- Carries a floor-standing 35 kg robot arm and houses its connectors; 400 a year. Dust and splash.
- Datum: floor at the slewing axis, x forward, z up, mm.
- Floor: M20 at (±170, ±170); dowels 12 across at (128, −170) and (−128, 170).
- Slewing reducer: pilot 206, face at z 158; M12 at nine of ten places on a 172 circle, screwed from below; a pin with a 6 shank at the tenth, on +x. Old grease must drain.
- Cable tube 55, pressed in on the axis.
- Reducer guard: z 162, four M5 on a 234 circle, at 45°.
- Connector plate 274 × 156 at x −306, centred at z 87: M5 at y ±45 and ±128, 68 above and below; 220 × 108 stays open, but within y ±24 only up to z 128.
- Stop lever, 48 wide, lies on z 172, pivots on a 28 pin at x −283 and is held at ±36°.
- Gauge pin 8: radius 177, 55°.
- Inside: a lead loop with two R50 turns; on the ceiling, an M8 post for the harness clip at (−72, −19) and an M5 earth screw at (−40, −55).
- Sheet floor, screwed on from below at z 6: four M4 on a 372 circle, on the x and y axes.
- Loads: 2,450 N·m slewing; 13,400 tilting in a hard stop.

The base has to join a round reducer, a square bolt pattern and a rear connector face round one hollow. I cast it in ductile iron, with one core for dome and tunnel; a weldment would need many seams round the same shape.

The foot is 400 square. Only four corner pads touch the floor, so only they are faced. The arm can tilt the base over a corner, where a hard stop puts 13,400 / 0.48 = 28 kN on one M20 bolt, which is light.

A dome 374 across, with a wall of about 6.5, narrows to a 252 neck under the reducer. The ceiling is machined at z 136, which leaves 22 mm of iron under the reducer's face for the M12 screws. The tunnel runs back to x −306, with a 232 × 114 port. The boss round the lever's pivot hangs 9 into the port, down to z 135 over the middle 47; the connectors there end at z 128.

Two lugs beside the lever catch it at each end of its swing. A drilled way leads old grease from under the reducer to a plug in the neck. The reducer's pilot places the whole arm, so it is finish-bored to H7, a tolerance of 0.046 that a machining centre holds.

The part in FreeCAD (millimetres):

```python
"""Base."""

import math

import FreeCAD as App
import Part
from FreeCAD import Vector

STOCK, DRAFT, LEAD_IN = 3, 1.5, 0.5  # on castings: machining stock and draft; chamfer at seats
TIGHT = 0.02
PITCH = {3: 0.5, 4: 0.7, 5: 0.8, 6: 1, 8: 1.25, 10: 1.5, 12: 1.75}
CLEARANCE = {3: 3.4, 4: 4.5, 5: 5.5, 6: 6.6, 8: 9, 10: 11, 12: 13.5}
DIAMOND_SHANK, DIAMOND_SHANK_L = 6, 9  # DIN 6321 form C with a head of 10
CLIP_POST_M, CLIP_POST_STUD = 8, 12  # hexagon standoff, male and female
ZERO_PIN = 8
J1_OUTPUT, J1_OUTPUT_Z = 206, 72
J1_BOLT_PCD, J1_BOLT_COUNT, J1_BOLT_M = 172, 10, 12
FOOT, FOOT_TOP, PAD, PAD_H, ANCHOR_SQUARE = 400, 20, 92, 6, 340
DOME_R, DOME_TOP, NECK_R, NECK_TOP, BASE_WALL = 187, 142, 126, 162, 6.5
TUNNEL_X, TUNNEL_STEP_X, TUNNEL_W, TUNNEL_TOP = -306, -232, 280, 168
PORT_W, PORT_H, PORT_Z, PORT_FRAME = 232, 114, 87, 14
CEILING_Z = 136
FLOOR_PCD = 372
GUARD_PCD = 234
TUBE_D = 55
LEVER_X = -283
LEVER_Z = 172
LEVER_W = 48
LEVER_SWING = 36
PIVOT_SEAT = 28
PIVOT_DEPTH = 28
CLIP_AT = (75, 195)
LUG_ALONG, LUG_L, LUG_W, LUG_TOP = 94, 46, 38, 194  # beside the lever at each end of its swing
DRAIN_R, DRAIN_Z, BASE_EARTH_AT = 60, 152, (-40, 55)
J1_ZERO, ZERO_BOSS = (177, 55), 26  # radius and angle of a boss that is level with the lugs
J1_FACE_Z = 230

X_AXIS, Z_AXIS = Vector(1, 0, 0), Vector(0, 0, 1)


def up(z, x=0, y=0):
    return App.Placement(Vector(x, y, z), App.Rotation())


def down(z, x=0, y=0):
    return App.Placement(Vector(x, y, z), App.Rotation(X_AXIS, 180))


def near(y, x=0, z=0):
    return App.Placement(Vector(x, y, z), App.Rotation(X_AXIS, 90))


def far(y, x=0, z=0):
    return App.Placement(Vector(x, y, z), App.Rotation(X_AXIS, -90))


def rear(x, y=0, z=0):
    return App.Placement(Vector(x, y, z), App.Rotation(Z_AXIS, -90) * App.Rotation(X_AXIS, 90))


def swung(at, degrees):
    return at * App.Placement(Vector(0, 0, 0), App.Rotation(Z_AXIS, degrees))


def polar(r, degrees):
    return r * math.cos(math.radians(degrees)), r * math.sin(math.radians(degrees))


def circle_of(pcd, count, start=0):
    return [polar(pcd / 2, start + 360 * k / count) for k in range(count)]


def corners_of(w, h, x=0, y=0):
    return [(x + i * w / 2, y + j * h / 2) for i, j in ((1, 1), (-1, 1), (-1, -1), (1, -1))]


def box_of(w, h, r, x=0, y=0):
    return [(*p, r) for p in corners_of(w, h, x, y)]


def drawn_in(height, angle=DRAFT):
    return abs(height) * math.tan(math.radians(angle))


def outline(points):
    """A closed wire in XY. A corner's third number rounds it, or chamfers it if negative."""
    turns = []
    for a, p, b in zip(points[-1:] + points[:-1], points, points[1:] + points[:1]):
        corner, size = Vector(p[0], p[1], 0), p[2] if len(p) > 2 else 0
        u = (Vector(a[0], a[1], 0) - corner).normalize()
        v = (Vector(b[0], b[1], 0) - corner).normalize()
        if size > 0:
            half = u.getAngle(v) / 2
            back = size / math.tan(half)
            middle = corner + (u + v).normalize() * (size / math.sin(half) - size)
        else:
            back, middle = -size, None
        turns.append((corner + u * back, middle, corner + v * back, size))
    edges = []
    for (start, middle, end, size), following in zip(turns, turns[1:] + turns[:1]):
        if size > 0:
            edges.append(Part.Arc(start, middle, end).toShape())
        elif size < 0:
            edges.append(Part.LineSegment(start, end).toShape())
        edges.append(Part.LineSegment(end, following[0]).toShape())
    return Part.Wire(edges)


def turned(section, at=App.Placement()):
    """Revolves a section of (radius, z) about the placement's z axis."""
    face = Part.Face(outline(section).rotated(Vector(0, 0, 0), X_AXIS, 90))
    return face.revolve(Vector(0, 0, 0), Z_AXIS, 360).transformed(at.toMatrix())


def prism(points, at, height):
    return Part.Face(outline(points)).extrude(Vector(0, 0, height)).transformed(at.toMatrix())


def tapered(w, h, r, at, height, edge=0, angle=DRAFT):
    """A drafted block with round corners, with its top edge rounded."""
    by = drawn_in(height, angle)
    top = outline(box_of(w - 2 * by, h - 2 * by, r - by)).translated(Vector(0, 0, height))
    body = Part.makeLoft([outline(box_of(w, h, r)), top], True, True)
    if edge:
        body = body.makeFillet(edge, [e for e in body.Edges if e.CenterOfMass.z > height - 0.01])
    return body.transformed(at.toMatrix())


def boss(at, d, height, edge=0):
    return turned([(0, 0), (d / 2, 0), (d / 2 - drawn_in(height), height, edge), (0, height)], at)


def joined(body, piece):
    return body.fuse(piece).removeSplitter()


def blended(body, piece, radius):
    """Joins a piece to the body and rounds the corners where they meet."""
    whole = joined(body, piece)
    old = Part.Compound(body.Edges + piece.Edges)
    seams = []
    for e in whole.Edges:
        middle = Part.Vertex(e.valueAt((e.FirstParameter + e.LastParameter) / 2))
        if old.distToShape(middle)[0] > 0.01:
            seams.append(e)
    return whole.makeFillet(radius, seams)


FIT, CLEAR, DRILL_POINT = True, 9, 0.3  # machining reaches CLEAR above a face; a drill's point is 0.3 d long


def bored(at, points, wall):
    """Cutters for a pattern of holes, from the (radius, z) of their wall."""
    r, z = wall[-1]
    hole = turned([(0, STOCK), *wall, (0, z - DRILL_POINT * 2 * r)])
    return [hole.transformed((at * up(0, x, y)).toMatrix()) for x, y in points]


def drilled(at, points, d, depth, mouth=None):
    """Plain holes; mouth: a counterbore (d, depth)."""
    if mouth:
        wide, deep = mouth[0] / 2, mouth[1]
        top = [(wide, STOCK), (wide, -deep), (d / 2, -deep)]
    else:
        top = [(d / 2, STOCK)]
    return bored(at, points, [*top, (d / 2, -depth)])


def tapped(at, points, m, depth, pitch=0):
    pitch = pitch or PITCH[m]
    r = round(m - pitch + 0.001, 1) / 2
    return bored(at, points, [(m / 2, STOCK), (m / 2, -depth), (r, -depth), (r, -depth - 2 * pitch)])


def reamed(at, points, d, depth):
    r = round(d - (0.2 if d <= 13 else 0.5), 1) / 2
    return bored(at, points, [(d / 2, STOCK), (d / 2, -depth), (r, -depth), (r, -depth - 0.5)])


def dowel_seat(at, points, d, depth):
    return reamed(at, points, d - TIGHT, depth)


def drain(at, depth):
    """For a taper plug DIN 906 M10 x 1, which needs no spot face."""
    return tapped(at, [(0, 0)], 10, depth, 1)


def seat(at, steps):
    """Steps: (d, depth), or (d, depth, FIT) for H7."""
    section, top = [(0, CLEAR)], CLEAR
    for d, depth, *fit in steps:
        section += [(d / 2, top, -LEAD_IN) if fit else (d / 2, top), (d / 2, -depth)]
        top = -depth
    return [turned(section + [(0, top)], at)]


def facing(at, x0, x1, y0, y1):
    return [Part.makeBox(x1 - x0, y1 - y0, 2 * CLEAR, Vector(x0, y0, 0)).transformed(at.toMatrix())]


def machine(body, features):
    """Cuts faces, seats and holes out of the part."""
    for cutters in features.values():
        body = body.cut(cutters)
    return body


J1_SEAT_Z = J1_FACE_Z - J1_OUTPUT_Z
PORT = rear(TUNNEL_X, 0, PORT_Z)
PLATE_SCREWS = [(x, y) for x in (-128, -45, 45, 128) for y in (-68, 68)]
BASE_FIXTURE = {"Fixture holes": drilled(up(FOOT_TOP), corners_of(180, FOOT - 28) + [(FOOT / 2 - 14, y) for y in (-90, 90)], 8, FOOT_TOP + 2 * STOCK)}
BASE_UNDERSIDE = {
    "Front feet": facing(down(0), FOOT / 2 - PAD, FOOT / 2, -FOOT / 2, FOOT / 2),
    "Rear feet": facing(down(0), -FOOT / 2, PAD - FOOT / 2, -FOOT / 2, FOOT / 2),
    "Screw seat": seat(down(CEILING_Z), [(J1_BOLT_PCD + 28, 0)]),
    "Floor screws": tapped(down(PAD_H), circle_of(FLOOR_PCD, 4), 4, 10),
    "Floor dowels": reamed(down(0), [(side * (ANCHOR_SQUARE / 2 - 42), side * ANCHOR_SQUARE / 2) for side in (-1, 1)], 12, FOOT_TOP + 2),
    "Earth screw": tapped(down(CEILING_Z), [BASE_EARTH_AT], 5, 12),
    "Clip post": tapped(down(CEILING_Z), [polar(CLIP_AT[0], -CLIP_AT[1])], CLIP_POST_M, CLIP_POST_STUD + 2),
}
BASE_TOP = {
    "Reducer seat": seat(up(NECK_TOP), [(2 * NECK_R + 8, 0), (J1_OUTPUT, NECK_TOP - J1_SEAT_Z, FIT), (TUBE_D, NECK_TOP - CEILING_Z + STOCK + 1, FIT)]),
    "Lever seat": seat(up(LEVER_Z, LEVER_X), [(LEVER_W + 12, 0), (PIVOT_SEAT, PIVOT_DEPTH + 1, FIT)]),
    # The output's bolt circle less its first place, which the dowel takes
    "Carrier screws": drilled(up(J1_SEAT_Z), circle_of(J1_BOLT_PCD, J1_BOLT_COUNT)[1:], CLEARANCE[J1_BOLT_M], J1_SEAT_Z - CEILING_Z + STOCK + 1),
    "Carrier dowel": dowel_seat(up(J1_SEAT_Z), [(J1_BOLT_PCD / 2, 0)], DIAMOND_SHANK, DIAMOND_SHANK_L + 1),
    "Guard screws": tapped(up(NECK_TOP), circle_of(GUARD_PCD, 4, 45), 5, 11),
    "Drain": drilled(up(J1_SEAT_Z), [(0, DRAIN_R)], 8, J1_SEAT_Z - DRAIN_Z + 3),
    "Zero hole": reamed(up(LUG_TOP), [polar(*J1_ZERO)], ZERO_PIN, 16),
    "Anchor holes": drilled(up(FOOT_TOP), corners_of(ANCHOR_SQUARE, ANCHOR_SQUARE), 22, FOOT_TOP + 0.5, (40, 2)),  # for M20
}
BASE_REAR = {
    "Port face": facing(PORT, -TUNNEL_W / 2 - 4, TUNNEL_W / 2 + 4, -PORT_Z, TUNNEL_TOP - PORT_Z + 10),
    "Plate screws": tapped(PORT, PLATE_SCREWS, 5, 10),
}
BASE_DRAIN = {"Drain way": drilled(far(NECK_R, 0, DRAIN_Z), [(0, 0)], 7, NECK_R - DRAIN_R - 1), "Drain port": drain(far(NECK_R, 0, DRAIN_Z), 11)}
LUG_FOOT = DOME_TOP - 8
LUGS = [swung(up(LUG_FOOT, LEVER_X), side * LEVER_SWING) * up(0, LUG_ALONG, side * ((LEVER_W + LUG_W) / 2 - drawn_in(LEVER_Z - LUG_FOOT))) for side in (-1, 1)]


def base_outside():
    back = TUNNEL_X - 2.5 - drawn_in(TUNNEL_TOP, 1.1)
    body = tapered(FOOT, FOOT, 14, up(PAD_H), FOOT_TOP - PAD_H, 3)
    for x, y in corners_of(FOOT - PAD - 2, FOOT - PAD - 2):
        body = blended(body, tapered(PAD - 4, PAD - 4, 12, down(PAD_H + 1, x, y), PAD_H + 1 + STOCK, angle=3), 2)
    body = joined(body, turned([
        (0, PAD_H), (DOME_R + 6, PAD_H), (DOME_R + 5.5, FOOT_TOP - 1), (DOME_R + 0.5, FOOT_TOP + 5), (DOME_R - 1, 72, 170), (148, DOME_TOP, 10),
        (NECK_R + 0.6, DOME_TOP, 5), (NECK_R, NECK_TOP + STOCK), (0, NECK_TOP + STOCK)]))
    # Connector tunnel, with the stop lever's boss and lugs
    body = joined(body, tapered(TUNNEL_STEP_X - back, TUNNEL_W + 4, 8, up(PAD_H, (TUNNEL_STEP_X + back) / 2), TUNNEL_TOP - PAD_H, 3, 1.1))
    body = blended(body, tapered(200, TUNNEL_W, 8, up(PAD_H, TUNNEL_STEP_X + 80), DOME_TOP - 3 - PAD_H, 5, 1.1), 5)
    body = joined(body, boss(up(TUNNEL_TOP - 6, LEVER_X), LEVER_W - 6, LEVER_Z + STOCK - TUNNEL_TOP + 6))
    for lug in LUGS:
        body = blended(body, tapered(LUG_L, LUG_W, 6, lug, LUG_TOP - LUG_FOOT, 3), 3)
    return joined(body, boss(up(PAD_H, *polar(*J1_ZERO)), ZERO_BOSS + 4, LUG_TOP - PAD_H, 2))


def base_room():
    # The hollow of dome and tunnel, with its ways out
    roof, floor, frame = CEILING_Z - STOCK, PAD_H + BASE_WALL, TUNNEL_X + PORT_FRAME
    inner_w, step = TUNNEL_W - 2 * BASE_WALL - 4, TUNNEL_STEP_X - BASE_WALL - 3
    room = turned([
        (0, -30), (DOME_R - BASE_WALL - 3, -30), (DOME_R - BASE_WALL, PAD_H), (DOME_R - BASE_WALL - 1, 70, 162), (143, roof, 8),
        (TUBE_D / 2 - STOCK, roof), (TUBE_D / 2 - STOCK - 0.5, NECK_TOP + STOCK), (TUBE_D / 2 - STOCK - 2, NECK_TOP + 35), (0, NECK_TOP + 35)])
    room = joined(room, prism([
        (frame, floor, 5), (-90, floor), (-90, roof - 3), (step, roof - 3, 5), (step, TUNNEL_TOP - BASE_WALL, 5),
        (frame, TUNNEL_TOP - BASE_WALL, 5)], near(inner_w / 2), inner_w))
    room = joined(room, prism(box_of(PORT_W, PORT_H, 12), PORT * up(-PORT_FRAME - 5), PORT_FRAME + 45))
    return room.cut(boss(down(TUNNEL_TOP - 2, LEVER_X), LEVER_W, PIVOT_DEPTH + 3))  # round the pivot's seat


part = base_outside().cut(base_room())
part = machine(part, BASE_FIXTURE | BASE_UNDERSIDE | BASE_TOP | BASE_REAR | BASE_DRAIN)

result = part.removeSplitter()
Part.show(result)
```
